When a breaker is pushed into its base, this plug carries 630 A from a terminal inside the case to spring jaws behind it. Measured from the terminal face, it passes through a round hole, 22.4 mm at its narrowest, to the case's rear at 47 mm, where a square recess 26.4 mm wide and 5 mm deep opens to the rear; the jaws take an upright blade 30 x 8 mm that ends at 89 mm. An M10 screw enters the terminal face by 14.5 mm and is tightened with 30 N m, which must not turn the blade, and four plugs a breaker make 40,000 a year.

The shape goes from a round shank to a square and then to a flat blade wider than the shank. Machining that from bar would waste much copper, so it is forged in two half dies and only faced and tapped afterwards.

The shank is 22 mm across and clears the hole. Round the M10 thread it keeps π/4 × (22² − 10²) = 302 mm² of copper. The thread is 18 mm deep for 14.5 mm of screw.

A 26 mm square collar, 6 mm thick, sits in the recess. It takes the tightening torque, keeps the blade upright and bears on the case's rear when the jaws push back. Until then it stands 0.1 mm clear, so the screw clamps the terminal joint first. Over its last 5 mm the blade thins from 8 to 5.3 mm, so that it finds the jaws. Blade and collar have 4° and 3° of draft for the dies. The plug is silver plated for the sliding contact.

CAD program (CadQuery, mm):

```python
"""Load plug."""

import cadquery as cq

ROTOR_Z = 33
BAR_V = 14
PLUG_D, PLUG_COLLAR, BLADE, BLADE_END, PLUG_THREAD = 22, 26, (8, 30), 42, 18
RUN = 0.1

BAR_Z = ROTOR_Z + BAR_V  # from the terminal face to the case's rear


def drafted(x0, x1, width, radius, thick, draft):
    """A rounded plate about the XY plane, narrowing towards both faces."""
    outline = cq.Sketch().rect(x1 - x0, width).vertices().fillet(radius)
    return (
        cq.Workplane("XY", origin=((x0 + x1) / 2, 0, 0))
        .placeSketch(outline)
        .extrude(thick / 2, taper=draft)
        .mirror("XY", union=True)
    )


def make_plug():
    length, neck, (thick, high) = BAR_Z + BLADE_END, BAR_Z + 16, BLADE
    blade = drafted(neck - 8, length, high, 3, thick, 4)
    lead_in = (
        cq.Workplane("XZ")
        .polyline([(0, -thick), (length - 20, -thick), (length + 10, 0), (length - 20, thick), (0, thick)])
        .close()
        .extrude(high, both=True)
    )
    blade = blade.intersect(lead_in)

    # square collar: it keys the blade, and bears on the case's rear
    shoulder = BAR_Z + RUN
    collar = drafted(shoulder - 1.8, shoulder + 6, PLUG_COLLAR, 1, PLUG_COLLAR, 3)
    collar = collar.cut(
        cq.Workplane("YZ", origin=(shoulder, 0, 0)).rect(2 * PLUG_COLLAR, 2 * PLUG_COLLAR).extrude(-10)
    )

    shank = (
        cq.Workplane("XY")
        .polyline([(0, 0), (neck + 7, 0), (neck + 7, 3), (neck, PLUG_D / 2), (0, PLUG_D / 2)])
        .close()
        .revolve(360, (0, 0, 0), (1, 0, 0))
    )

    # M10
    thread = cq.Workplane("YZ").circle(10 / 2).extrude(PLUG_THREAD)
    drill = cq.Workplane("YZ").circle(8.5 / 2).extrude(PLUG_THREAD + 5)
    return blade.union(collar).union(shank).cut(thread.union(drill))


result = make_plug()
```
